- Carries two ring magnets on a servo motor's shaft and closes their magnetic circuit on the inside.
- Datum: the rear face of the shaft's collar, 11.4 mm across.
- Shaft behind the collar: 10.025 h5 up to 14 mm, with an undercut in the first 0.9 mm; then 9.98 mm up to about 39 mm.
- Magnets: eight poles, bore 15.06 mm, outside 20 mm, each 19 mm long. The first must start 1 mm behind the datum; the second follows it directly. They are glued.
- Peak torque 0.95 N m, up to 5,000 rpm, both directions.
- 30,000 a year.

Flux has to pass from pole to pole under the magnets, so the sleeve is steel, and a free-cutting grade because the whole part comes off a bar lathe.

The bore is reamed to 10 H6. On the shaft's land that is 0.008 to 0.025 mm tight. At the loosest, about 47 MPa over 13.1 mm of contact holds 9.6 N m at a friction of 0.1, ten times the peak. Flattened roughness may cost half of that, and still no key is needed. The thinner shaft beyond the land only guides the sleeve, which keeps the pressing stroke short.

The outside is 15 h8, leaving 0.03 mm of glue all round. A rim 1 mm thick and 16.6 mm across lies against the collar and stops the first magnet at its place. The length is 1 + 2 x 19 = 39 mm, so both rings are backed from end to end. Chamfers of 0.2 mm in the bore and 0.3 mm outside lead the parts on.

The model, in CadQuery:

```python
"""Rotor core. Steel sleeve that closes the magnets' flux; its rim stops the first ring."""

import cadquery as cq

LEAD_IN = 0.3
MAGNET_L = 19
CORE_D, CORE_BORE, CORE_RIM_D, CORE_RIM_T = 15, 10, 16.6, 1
CORE_L = CORE_RIM_T + 2 * MAGNET_L

bore, r, rim = CORE_BORE / 2, CORE_D / 2, CORE_RIM_D / 2
core = (
    cq.Workplane("XZ")
    .polyline([
        (bore + 0.2, 0), (rim, 0), (rim, CORE_RIM_T), (r, CORE_RIM_T), (r, CORE_L - LEAD_IN), (r - LEAD_IN, CORE_L),
        (bore + 0.2, CORE_L), (bore, CORE_L - 0.2), (bore, 0.2)])
    .close()
    .revolve(360, (0, 0), (0, 1))
)

result = core
```
